Inboard of the control servo in an aircraft's outer wing, a rib must hold the skins apart, space the lengthwise members and take one end of the servo's seat, which is bonded to its outboard face and passes on part of 1.1 N m. Measured aft from the leading edge, 3 mm foam strips cross at 29, 51, 73 and 120 mm and a 3 mm spar web at 96 mm, all swept by about 25°, with a 10 × 2 mm carbon cap above and below the web; a 3 mm rear web, swept by 21°, stands at 195 mm, and five thin wires pass at 184 mm. The skins' inner faces are 25 mm apart at the spar and 17 mm at the wires, and a lap behind the leading edge fills the first 13.4 mm. Make 200 a year.

Five members cross this rib, and threading them through closed holes would make the wing slow to build. I slot the rib from below to mid-height, and it drops over them like the divider in a bottle crate. The slots then set the members' spacing.

Laser-cut 3 mm plywood does this in one pass and glues well to foam, carbon and skin; varnish keeps it dry. Because the members cross at an angle, a 3 mm strip needs a slot about 5 mm wide. The caps lie in notches about 12.6 mm wide at the top and bottom edges.

The rib starts 15 mm behind the leading edge, clear of the lap, and ends against the rear web, so it is about 177 mm long. An 8 × 5 mm slot passes the wires and leaves nearly 6 mm of wood above and below. The side toward the servo stays flat for the seat's bond.

The model, in CadQuery:

```python
"""Rib F, as it lies in the right wing.

x runs aft from the aircraft's nose, and the wing's leading edge is at x 792 here; y runs up from the propeller's axis, and z inboard from the rib's mid-plane.
"""

import math
import cadquery as cq

UPPER = 1
LOWER = -1
GLUE = 0.15
BOND = 0.1
PLY = 3  # ribs, webs, bulkheads and trays
SKIN, THICK, REFLEX = 0.6, 0.0475, 0.09
ROOT, TIP = (205, 335, 22, 746, 4), (1420, 940, 11, 1171, 18)  # y, leading x, z, trailing x, z
RIB_Y = 1123
SPAR_U, HINGE_U, REAR_WEB = 0.35, 0.73, 5  # shares of the chord; REAR_WEB: ahead of the hinge line
WIRE_U = 0.67
STRINGERS = (0.105, 0.185, 0.265, 0.435)  # share of the chord
CUFF = 12
WIRE_SLOT = (8, 5)
CAP = (10, 2)


def through(a, b, s):
    """The row at s on straight lines through rows a and b."""
    return [p + (q - p) * (s - a[0]) / (b[0] - a[0]) for p, q in zip(a, b)][1:]


def steps(a, b, count):
    return [a + (b - a) * k / count for k in range(count + 1)]


def swell(u):
    """NACA four-digit thickness, 1 at its greatest."""
    return 2.969 * math.sqrt(u) - 1.26 * u - 3.516 * u ** 2 + 2.843 * u ** 3 - 1.036 * u ** 4


def wing(u, y, side):
    x0, z0, x1, z1 = through(ROOT, TIP, y)
    chord = x1 - x0
    camber = chord * REFLEX * u * (1 - u) * (0.85 - u)
    half = THICK * chord * swell(u) + SKIN * u + BOND
    return cq.Vector(x0 + chord * u, y, z0 + (z1 - z0) * u + camber + side * half)


def normal(u, y, side):
    p = wing(u, y, side)
    return (wing(u + 1e-5, y, side) - p).cross(wing(u, y + 0.1, side) - p).normalized() * side


def share(x, y):
    front, back = wing(0, y, UPPER).x, wing(1, y, UPPER).x
    return (x - front) / (back - front)


def height(x, y, side, depth=0):
    u = share(x, y)
    return wing(u, y, side).z - depth / normal(u, y, side).z


def middle(x, y):
    return (height(x, y, UPPER) + height(x, y, LOWER)) / 2


def web_frame(u):
    """For a spar web: x outboard along it, y up."""
    start = wing(u, ROOT[0], UPPER)
    way = wing(u, TIP[0], UPPER) - start
    return cq.Plane(origin=(start.x, start.y, 0), xDir=(way.x, way.y, 0), normal=(way.y, -way.x, 0))


def rear_u(y):
    """Where the rear web lies, which runs parallel to the hinge line."""
    return share(wing(HINGE_U, y, UPPER).x - REAR_WEB / web_frame(HINGE_U).xDir.y, y)


def cap_height(y, side):
    """Height of the face of a spar cap that lies toward the web."""
    frame = web_frame(SPAR_U)
    ends = []
    for end in (ROOT[0], TIP[0]):
        p = wing(SPAR_U, end, side)
        edges = [p + frame.zDir * (k * CAP[0]) for k in (-0.5, 0, 0.5)]
        ends.append((end, side * (min(side * height(e.x, e.y, side, SKIN + GLUE) for e in edges) - CAP[1])))
    return through(*ends, y)[0]


def crossing(u, width):
    """The slot that a strip of this width needs where it crosses a rib at its own sweep."""
    way = web_frame(u).xDir
    return (width + PLY * way.x) / way.y + 0.3


def rib_outline(y, wall, back):
    """A rib's outline under both skins, behind the lap of the leading edge."""
    faces = (y - PLY / 2, y + PLY / 2)
    z = lambda x, side: side * min(side * height(x, f, side, wall + GLUE) for f in faces)
    x0 = wing(0, faces[1], UPPER).x + CUFF + 3
    xs = [x0 + (back - x0) * f ** 1.7 for f in steps(0, 1, 24)]
    upper = [(x, z(x, UPPER)) for x in xs]
    lower = [(x, z(x, LOWER)) for x in xs[::-1]]
    knots = [float(i) for i in range(len(xs))]
    return (
        cq.Workplane("XY")
        .spline(upper, parameters=knots)
        .lineTo(*lower[0])
        .spline(lower, parameters=knots)
        .close()
    )


y = RIB_Y
x = lambda u: wing(u, y, UPPER).x

# The rib ends at the rear web
back = x(rear_u(y)) - crossing(rear_u(y), PLY) / 2
rib = rib_outline(y, SKIN, back).extrude(PLY / 2, both=True)

for u in (SPAR_U, *STRINGERS):
    slot = (
        cq.Workplane("XY")
        .center(x(u), middle(x(u), y) - 20)
        .rect(crossing(u, PLY), 40)
        .extrude(PLY, both=True)
    )
    rib = rib.cut(slot)

for side in (UPPER, LOWER):
    notch = (
        cq.Workplane("XY")
        .center(x(SPAR_U), cap_height(y, side) + side * 4.9)
        .rect(crossing(SPAR_U, CAP[0]), 10)
        .extrude(PLY, both=True)
    )
    rib = rib.cut(notch)

wires = (
    cq.Workplane("XY")
    .center(x(WIRE_U), middle(x(WIRE_U), y))
    .slot2D(*WIRE_SLOT)
    .extrude(PLY, both=True)
)

result = rib.cut(wires)
```
